The end covers of our flameproof transformer are 20 mm plates that must hold 1.5 MPa of water. Each needs two upright stiffeners on its tank side, 217 mm from the middle; with two covers that is 1,200 a year.

Heights are from the cover's middle. The stiffener stands on the plate between two flange ledges 904 mm apart, whose joint face is 16 mm above the plate. Three cross beams, 15 mm thick and 105 mm high, pass it at −350, −92 and +350. Each beam is slotted for it from 45 mm above the plate to its free edge.

On the plate's other side, a cable box wall 12 mm thick and 279 mm deep stands exactly opposite, but only from −98 to +345.

Each stiffener supports a strip of plate about 278 mm wide, so it carries 1.5 × 278 = 417 N/mm. An insulating frame inside the tank begins 189 mm from the plate.

I treat the rib and its strip of plate as one beam over 904 mm, without help from cross beams or box. The moment is 417 × 904² / 8 = 42.6 kNm. With a rib 20 mm thick and 145 mm high, the section modulus at the free edge is about 144 cm³, which gives 296 MPa. That calls for S355.

The full 145 mm runs from −270 to 0. This covers mid-span and about half of the stretch below −98, where no box wall backs the plate. Higher up the wall helps, so the rib drops to 90 mm. It still leaves at least 44 mm to the frame in the tank.

The ends slope down to toes 12 mm high, as the moment fades there. The toes stay 4 mm below the joint face.

Three slots, 15.5 mm wide and 45 mm deep, open toward the plate and interlock with the beams. The outline is all in one plane, so it is laser cut in one go. At 902.5 mm long it leaves 1.5 mm for the weld root.

The part in OpenSCAD (millimetres):

```openscad
// Cover rib. Spans from arch to arch behind a side of the cable box, +x upward; it is deepest where the box ends.

$fn = 96;

WELD_PLAY = 0.5;  // of a piece that is set into another for welding
ROOT_GAP = 1.5;  // round a cover's plate
COVER_H = 920;
COVER_LEDGE = 8;
COVER_RIB_T = 20;
COVER_RIB_H = 90;
COVER_RIB_BELLY = 145;
COVER_RIB_ZS = [-270, 0, 150];  // the belly begins, ends and runs out
COVER_BEAM_T = 15;
COVER_BEAM_ZS = [-350, -92, 350];
COVER_TOE = 12;  // the slanted ends of ribs and beams
COVER_LEAD = 35;
COVER_LAP = 45;  // the height at which ribs and beams are halved together

end = COVER_H / 2 - COVER_LEDGE - ROOT_GAP / 2;
low = COVER_RIB_ZS[0];
high = COVER_RIB_ZS[1];
run_out = COVER_RIB_ZS[2];

module rib() {
    linear_extrude(COVER_RIB_T)
        difference() {
            polygon([
                [-end, 0], [end, 0], [end, COVER_TOE], [end - COVER_LEAD, COVER_RIB_H], [run_out, COVER_RIB_H],
                [high, COVER_RIB_BELLY], [low, COVER_RIB_BELLY], [COVER_LEAD - end, COVER_RIB_H], [-end, COVER_TOE]
            ]);
            for (z = COVER_BEAM_ZS)
                translate([z, 0])
                    square([COVER_BEAM_T + WELD_PLAY, 2 * COVER_LAP], center = true);
        }
}

rib();
```
